A belt drive hangs under the deck of a screwdriving head on a sliding cradle, and this part closes that side of the frame and guides the cradle. Measured along from the mounting box's front face and down from the deck's top, it seats on the box from 0 to 57 mm along and 10 to 74 down, and on the deck's edge from 25 to 182 along and 0 to 10 down; both seats lie 5 mm inside the frame's outer side, beyond which nothing may stand. The cradle has M3 threads at 77.5 and 107.5 along and a 3 mm pin at 92.5, all 17 down, and an upright key, 5 wide, 20 long and 2 proud, centred at 115 along and 24.5 down; it needs 2 mm of vertical adjustment against a belt pull of up to 140 N, which a jack screw in the deck takes, and we build 120 a year.

The two seats leave 5 mm, so the part is milled from 5 mm 6061-T6 plate. Nine countersunk M3 screws keep the outer face flat, and four 3.1 mm holes take dowels into box and deck.

Adjustment comes from slots with 2 mm between their end centres. The two for the clamp screws are 3.4 mm wide, with a recess 6 mm wide and 3 mm deep. That sinks an M3 cap head flush and leaves 2 mm of metal under it. The pin has its own 3.1 mm slot.

The jack screw takes the belt's pull, so this plate mainly has to keep the cradle square. A groove 5.04 mm wide, 2.3 mm deep and 22.1 mm long takes the key and its travel. The nominal play of 0.04 mm over the key's 15 mm straight flanks allows about 0.15 degree.

The lower edge rises toward the rear. There are also two round ports and three spare M3 threads.

CAD program (CadQuery, mm):

```python
"""Side plate.

In the constants y runs along from the mounting box's front face, and z up from a level 127 below the deck's top: 17 down is z = 110.
The solid's own origin lies in its outer face, at the box's front face and the deck's top, with z up.
"""

import cadquery as cq

SLIDING = 0.1
CLEARANCE = {3: 3.4, 4: 4.5, 5: 5.5}
COUNTERBORE = {3: 6, 4: 7.5}
COUNTERSINK = 6.8
DOWEL_FREE = 3.1
DECK_TOP = 127
DECK_T = 10
DECK_Z, EDGE_Z = DECK_TOP - DECK_T, DECK_TOP - DECK_T / 2
PLATE_T, PLATE_Z = 5, 53
REBATE_Y0, REBATE_Y1, REBATE_GAP = 25, 182, 0.5  # the side plate lies in a rebate of the deck
PLATE_OUTLINE = [(0, PLATE_Z), (74, PLATE_Z, 6), (102, 68, 8), (123, 68, 2), (125, 77, 6), (141, 86, 20), (179, 101, 3), (REBATE_Y1 - REBATE_GAP, DECK_Z), (REBATE_Y1 - REBATE_GAP, DECK_TOP),
                 (REBATE_Y0 + REBATE_GAP, DECK_TOP), (REBATE_Y0 + REBATE_GAP, DECK_Z - REBATE_GAP, 1.5), (0, DECK_Z - REBATE_GAP)]
PLATE_PORTS = [(73.5, 86.5, 20), (125.5, 100, 11)]  # y, z, diameter
PLATE_BOX_SCREWS = [(8.5, 108), (8.5, 60), (49.5, 110), (49.5, 86), (49.5, 62)]
PLATE_BOX_DOWELS = [(49.5, 98), (49.5, 74)]
PLATE_DECK_SCREWS = [(y, EDGE_Z) for y in (32, 94.5, 148.5, 173.5)]
PLATE_DECK_DOWELS = [(y, EDGE_Z) for y in (140, 163.5)]
PLATE_SPARES = [(8.5, 95), (33.5, 95), (46, 56.5)]  # M3 for accessories
CRADLE_SCREW_YS, CRADLE_PIN_Y, CRADLE_SCREW_Z, CRADLE_TRAVEL, CRADLE_SINK = (77.5, 107.5), 92.5, 110, 2, 3
KEY_Y, KEY_Z = 115, 102.5  # an upright key keeps the cradle square while it slides
KEY_L = 20
KEY_GROOVE = 2.3
KEY_FREE = 5.04
PLATE_SLOTS = [*[(y, width, depth) for y in CRADLE_SCREW_YS for width, depth in ((COUNTERBORE[3], CRADLE_SINK), (CLEARANCE[3], PLATE_T))], (CRADLE_PIN_Y, DOWEL_FREE, PLATE_T)]

# the outer face's plane, of (y, z)
plate = (
    cq.Workplane("YZ", origin=(0, 0, -DECK_TOP))
    .polyline([corner[:2] for corner in PLATE_OUTLINE])
    .close()
    .extrude(-PLATE_T)
)
for y, z, *radius in PLATE_OUTLINE:
    if radius:
        corner = cq.selectors.NearestToPointSelector((-PLATE_T / 2, y, z - DECK_TOP))
        plate = plate.edges(corner).fillet(radius[0])

for y, z, d in PLATE_PORTS:
    plate = plate.pushPoints([(y, z)]).circle(d / 2).cutBlind(-PLATE_T)

for y, width, depth in PLATE_SLOTS:  # the cradle slides here to tension the belt
    plate = plate.pushPoints([(y, CRADLE_SCREW_Z)]).slot2D(CRADLE_TRAVEL + width, width, 90).cutBlind(-depth)

keyway = (
    cq.Workplane("YZ", origin=(-PLATE_T, KEY_Y, KEY_Z - DECK_TOP))
    .slot2D(KEY_L + SLIDING + CRADLE_TRAVEL, KEY_FREE, 90)
    .extrude(KEY_GROOVE)
)
plate = plate.cut(keyway)

plate = plate.pushPoints(PLATE_BOX_SCREWS + PLATE_DECK_SCREWS).cskHole(CLEARANCE[3], COUNTERSINK, 90)
plate = plate.pushPoints(PLATE_BOX_DOWELS + PLATE_DECK_DOWELS).hole(DOWEL_FREE)
plate = plate.pushPoints(PLATE_SPARES).hole(3)

result = plate
```
